An electronics case has a round opening in its side wall, kept for a fan that a later version may need. Until then something must close it. Positions are from the opening's centre.
- Opening: 110 mm in diameter, in a flat steel wall.
- Four M3 threads in the wall, on a square of 105 mm.
- The case slides into a rack with 2.5 mm between this wall and the rack's opening. Nothing may use up that gap.
- No load but a hand's push; indoor air.
- It must come off with a screwdriver.
- Quantity: 800 a year.

The gap to the rack decides the thickness. A flat plate of 1.5 mm steel with countersunk screws, whose heads stand 0.3 mm proud, takes 1.8 of the 2.5 mm. Pan heads of over 2 mm on the same plate would not pass.

At 124 mm square, it overlaps the opening by 7 mm where the circle comes nearest to its edges, and leaves 9.5 mm from each screw to the edge. The countersinks are 5.7 mm wide and 1.1 mm deep, so 0.4 mm of straight hole remains below the cone and the head bears on the plate, not on the wall's thread.

The plate is punched, countersunk and powder coated. It needs no bend, as the wall behind it is flat and the screws sit close to the corners.

The part in CadQuery (millimetres):

```python
"""Side plate."""

import cadquery as cq

T = 1.5
CSK_D = 5.7
CSK_HOLE = 3.5
PLATE = 124
PLATE_PITCH = 105

result = (
    cq.Workplane("XY")
    .rect(PLATE, PLATE)
    .extrude(-T)
    .faces(">Z")
    .workplane(origin=(0, 0, 0))
    .rarray(PLATE_PITCH, PLATE_PITCH, 2, 2)
    .cskHole(CSK_HOLE, CSK_D, 90)
)
```
